Each coil of a slow ring-shaped generator needs an iron core that leads the magnets' field through it to an outer steel band. One generator has 32, and one is built a year.

Datum: outer end of the core, 110.9 from the rotor's axis. Depth is measured inward.

- Band: 2 thick, 0.1 outside the datum, with a 4.5 hole on the core's axis.
- Coil: square bore 8.4, from depth 3.9 to 35.9. It is 17 wide.
- Magnets: 20 wide, 10 high. The cage round them runs at depth 41.9; keep at least 1.5 from it.
- Sixteen cores stand evenly round the axis in each layer.
- The field alternates at 8 to 10 Hz. Iron loss should be small, since it brakes the rotor.
- Magnetic pull: up to 15 N inward.
- Damp air.

A solid bar would let eddy currents flow with every reversal. The core is therefore a stack of 0.5 mm M400-50A sheets with bonding varnish, lying in the plane of the turning field. For 32 pieces a stamping die would not pay, so the sheets are laser-cut and baked together under pressure.

The stem is 8 x 8 and slides through the 8.4 bore. At 40 long it stops 1.9 short of the cage. The inner end widens to a shoe 20 across and 3 thick, as wide as a magnet, to gather its field. The shoe begins at depth 37, 1.1 mm past the coil, with 1 mm fillets at the stem. The core goes in from the inside.

An M4 thread, 10 deep, in the outer end draws it to the band. It runs along the sheets and could split them, so the stack is clamped for tapping and the screw is tightened only lightly.

The varnish leaves the cut edges bare, and damp air would rust them. The tapped stack is therefore painted, with its thread plugged. The stem has 0.2 free on each side in the coil, which leaves room for a thin coat.

The part in CadQuery (millimetres):

```python
"""Coil core."""

import cadquery as cq

pitch = {3: 0.5, 4: 0.7, 5: 0.8, 6: 1.0}
core_w, core_l, shoe_w, shoe_t, shoe_r, core_thread = 8, 40, 20, 3, 1, 10  # the core is as high as it is wide
core_screw = 4


def drill_depth(size, thread):
    return thread + 3 * pitch[size]


def tapped(body, size, thread):
    """A blind tapped hole down from the middle of the top face."""
    return (
        body.faces(">Z").workplane(origin=(0, 0, 0)).hole(size, thread)
        .faces(">Z").workplane(origin=(0, 0, 0)).hole(size - pitch[size], drill_depth(size, thread))
    )


def core_stack():
    """The stack of insulated sheets as one solid: the core's outline extruded along x."""
    bottom = cq.Workplane("XY", origin=(0, 0, -core_l))
    shoe = bottom.box(core_w, shoe_w, shoe_t, centered=(True, True, False))  # pole shoe
    corners = cq.selectors.BoxSelector(
        (-1, -core_w / 2 - 1, -core_l + shoe_t - 1),
        (1, core_w / 2 + 1, -core_l + shoe_t + 1),
    )
    return (
        bottom.box(core_w, core_w, core_l, centered=(True, True, False))
        .union(shoe)
        .edges(corners)
        .fillet(shoe_r)
    )


result = tapped(core_stack(), core_screw, core_thread)
```
